Two service openings in a palletizer's cabinet, one on each side, need a flush cover that one person can take off and that doesn't fall when its last screw comes out; that makes 400 a year. With the recess's lower rear corner as datum, the recess is 397 mm wide, 653 mm high and 2 mm deep, its top seam is to be 6 mm and holds a foam strip, and the 3 mm frame behind it has M5 threads at 22 and 374 mm across, at heights of 70 and 470 mm, and 12.5 mm holes at the same two places across, at 620 mm. The cabinet holds 230 V, so an earth lead joins each cover to the frame.

The recess is 2 mm deep, so a flat 2 mm sheet of DC01 lies flush and needs no bends. At 392 x 637 mm it weighs 3.9 kg, light enough for one hand. It leaves 2 and 3 mm at the sides, 6 mm at the top and 10 mm at the bottom.

The frame's two upper holes keep it from falling. Headed pins, 7 mm in the shank and 11 mm in the head, are plug-welded into 7.1 mm holes in the panel and ground flush outside. Their heads pass through the 12.5 mm holes. When the screws are out, the panel drops 2.75 mm, so that its pins' heads catch 2 mm behind the frame. The technician then lifts it, pulls it off and stands it aside; the earth lead is long enough for this and stays on.

For this the pins have 4 mm between panel and head. That leaves 1 mm at the 3 mm frame, and about 0.07 mm of paint on each of the four faces there takes up 0.28 mm, so 0.7 mm remains. Pins with 3.1 mm would leave only 0.1 mm, less than the paint needs. Their heads couldn't drop behind the frame, and the panel could fall.

Four 5.5 mm holes take the M5 screws. An M5 stud for the earth lead is welded to the inside, 312 mm across and 580 mm up from the datum, and is masked when the panel is painted. The sheet has no left or right, as pins and stud can be welded to either face.

CAD program (CadQuery, mm):

```python
"""Rear panel. x runs toward the cabinet's front and y up; the recess's lower rear corner is at x = -622, y = 150."""

import cadquery as cq

SKIN = 2
SEAM_Z = 800
SEAM_W = 6
PANEL_Z = (160, SEAM_Z - SEAM_W / 2)
REAR_PANEL_X = -620
PANEL_EDGE = 228
REAR_PANEL_SCREWS, REAR_PANEL_STUDS = ([(x, z) for x in (-600, -248) for z in zs] for zs in ((220, 620), (770,)))
CLEAR = {3: 3.4, 4: 4.5, 5: 5.5, 6: 6.6, 8: 9, 10: 11, 12: 13.5}

panel = (
    cq.Workplane("XY")
    .moveTo(REAR_PANEL_X, PANEL_Z[0])
    .lineTo(-PANEL_EDGE, PANEL_Z[0])
    .lineTo(-PANEL_EDGE, PANEL_Z[1])
    .lineTo(REAR_PANEL_X, PANEL_Z[1])
    .close()
    .extrude(SKIN)
)
panel = (
    panel.faces(">Z")
    .workplane(origin=(0, 0, SKIN))
    .pushPoints(REAR_PANEL_SCREWS)
    .hole(CLEAR[5])
)
panel = (
    panel.faces(">Z")
    .workplane(origin=(0, 0, SKIN))
    .pushPoints(REAR_PANEL_STUDS)
    .hole(7.1)  # plug welds, ground flush; the pins have 4 mm between panel and head
)

result = panel
```
